Air side of an adhesive valve: a double-acting piston in this part lifts a 4 mm stem. Adhesive never reaches it. 500 a year.

Heights are from the foot face.
- Foot: a coupler screws in with an M16 x 1 spigot. Its 14.6 mm nose ends at 7.4 mm and squeezes a 12 x 1.5 O-ring; a central boss, 11 mm across, reaches 8.5 mm. The coupler seals the stem.
- Piston for a 20 mm bore: shut, its underside is at 41.5 mm and its seal at 46.5 to 48.5 mm. It rises up to 2.5 mm.
- Top at 68 mm: a cap with an M24 x 1 thread and a 22.6 mm nose, 7.5 mm long, on a 20.5 x 1.2 O-ring.
- A split clamp grips a 33 mm diameter from 23 to 35 mm.
- Two M5 air fittings on one side, each needing a 10 mm flat face.
- Air at 6 bar must push the piston open with at least 150 N, the closing spring not counted.

A 20 mm bore less the 4 mm stem gives 302 mm² x 0.6 MPa = 181 N. The part is turned and bored from 6061-T6 and anodised; the faces for the air fittings are milled.

The clamp governs the layout. The piston's bore ends at 39 mm, above the clamp, and the metal inside the clamp is solid but for a 4.1 mm stem hole. Tightening the clamp therefore cannot squeeze the bore out of round.

The air ports are at 43 and 55 mm. The lower one ends at 45.5 mm, below the seal's lowest place. The upper one opens into a part of the bore widened to 20.6 mm, so the seal is not cut on the port's edge when the piston is put in. A taper leads from there into the 20 mm bore at 51 mm, just where the seal ends at full lift.

Below the clamp the outside narrows to 29 mm.

The part in CadQuery (millimetres):

```python
"""Valve cylinder."""

import cadquery as cq

VALVE_D = 33
CYLINDER_L = 68
BORE_D = 20
AIR_PORTS = (43, 55)
AIR_FLAT = 15.5
STEM_D = 4

SOCKET_THREAD = 7
SOCKET_DEEP = 8.6


def socket(z, way):
    """Corners of the M16 x 1 socket for the coupler's spigot, from its mouth."""
    return [(r, z + way * h) for r, h in ((8, 0), (8, SOCKET_THREAD), (7.5, SOCKET_THREAD), (7.5, SOCKET_DEEP))]


STEM_HOLE = STEM_D + 0.1
CYLINDER_PROFILE = [(14.2, 0), (14.5, 0.3), (14.5, 11), (VALVE_D / 2, 19), (VALVE_D / 2, CYLINDER_L - 0.3), (VALVE_D / 2 - 0.3, CYLINDER_L)]
CYLINDER_FLOOR = 39
CYLINDER_BORE = [(11.5, CYLINDER_L - 8.5), (BORE_D / 2 + 0.3, CYLINDER_L - 8.5), (BORE_D / 2 + 0.3, AIR_PORTS[1] - 2.8), (BORE_D / 2, AIR_PORTS[1] - 4), (BORE_D / 2, CYLINDER_FLOOR)]

top = CYLINDER_L
profile = [
    *CYLINDER_PROFILE,
    (12, top), (12, top - SOCKET_THREAD), (11.5, top - SOCKET_THREAD),  # M24 x 1 for the cap
    *CYLINDER_BORE,
    (STEM_HOLE / 2, CYLINDER_FLOOR), (STEM_HOLE / 2, SOCKET_DEEP),
    *socket(0, 1)[::-1],
]

result = (
    cq.Workplane("XZ")
    .polyline(profile)
    .close()
    .revolve(360, (0, 0), (0, 1))
    .copyWorkplane(cq.Workplane("YZ", origin=(AIR_FLAT + 2, 0, 0)))
    .pushPoints([(0, z) for z in AIR_PORTS])
    .cboreHole(5, 10, 2, depth=2 + 7)  # M5 air ports
)
```
